- Passes about 3.5 W from the back of an LED board to an aluminium plate, and fills the unevenness between them.
- Datum: the axis of a 5 mm shaft that turns through both.
- The LEDs sit at (±7.2, ±7.2) mm; other warm parts are spread over the board.
- ST2.9 screws clamp the joint at x = −12.5 and 11.5, y = ±20, and at (0, ±19.5).
- Wires come through 8 mm holes in the plate at (22, −7) and (−22, 0), which must stay open.
- The board's back carries copper, so the joint must insulate.
- Sealed housing, around 55 °C in use.
- 100,000 a year.

Ceramic-filled silicone sheet, at 1.5 W/mK, insulates and yields enough to fill the gap under the screws' clamping. It is cut flat with a steel-rule die.

The wire holes limit the width. Their edges come to 18 mm from the axis, so the pad is 35 mm wide and stays 0.5 mm clear of them. Its 50 mm length takes in all six screws, so the board is supported where it is clamped, with at least 3.3 mm of material between the outer holes and the edge.

A thickness of 0.5 mm is easy to handle and costs little temperature. Spread over about 1,650 mm², 3.5 W drops 3.5 × 0.0005 / (1.5 × 0.00165) = 0.7 K. Right under the LEDs it will be more.

The screw holes are 3.3 mm and the shaft hole is 7.

CAD program (FreeCAD, mm):

```python
"""Thermal pad."""

import FreeCAD as App
import Part
from FreeCAD import Vector

SCREW_HOLE = 3.3
POSTS = [(x, y) for x in (-12.5, 11.5) for y in (-20, 20)]  # off centre, so that no plate fits the wrong way round
EARS = [(0, -19.5), (0, 19.5)]
SHAFT_HOLE = 7
PAD_W = 35
PAD_L = 50
PAD_T = 0.5


def stack_holes(depth, post_hole=SCREW_HOLE):
    """The holes that heat sink, thermal pad and board have in common."""
    holes = [Part.makeCylinder(SHAFT_HOLE / 2, depth)]
    holes += [Part.makeCylinder(post_hole / 2, depth, Vector(x, y, 0)) for x, y in POSTS]
    holes += [Part.makeCylinder(SCREW_HOLE / 2, depth, Vector(x, y, 0)) for x, y in EARS]
    return holes


pad = Part.makeBox(PAD_W, PAD_L, PAD_T, Vector(-PAD_W / 2, -PAD_L / 2, 0))
pad = pad.makeFillet(4, [e for e in pad.Edges if e.BoundBox.ZLength > PAD_T / 2])
pad = pad.cut(stack_holes(PAD_T))

result = pad
Part.show(result)
```
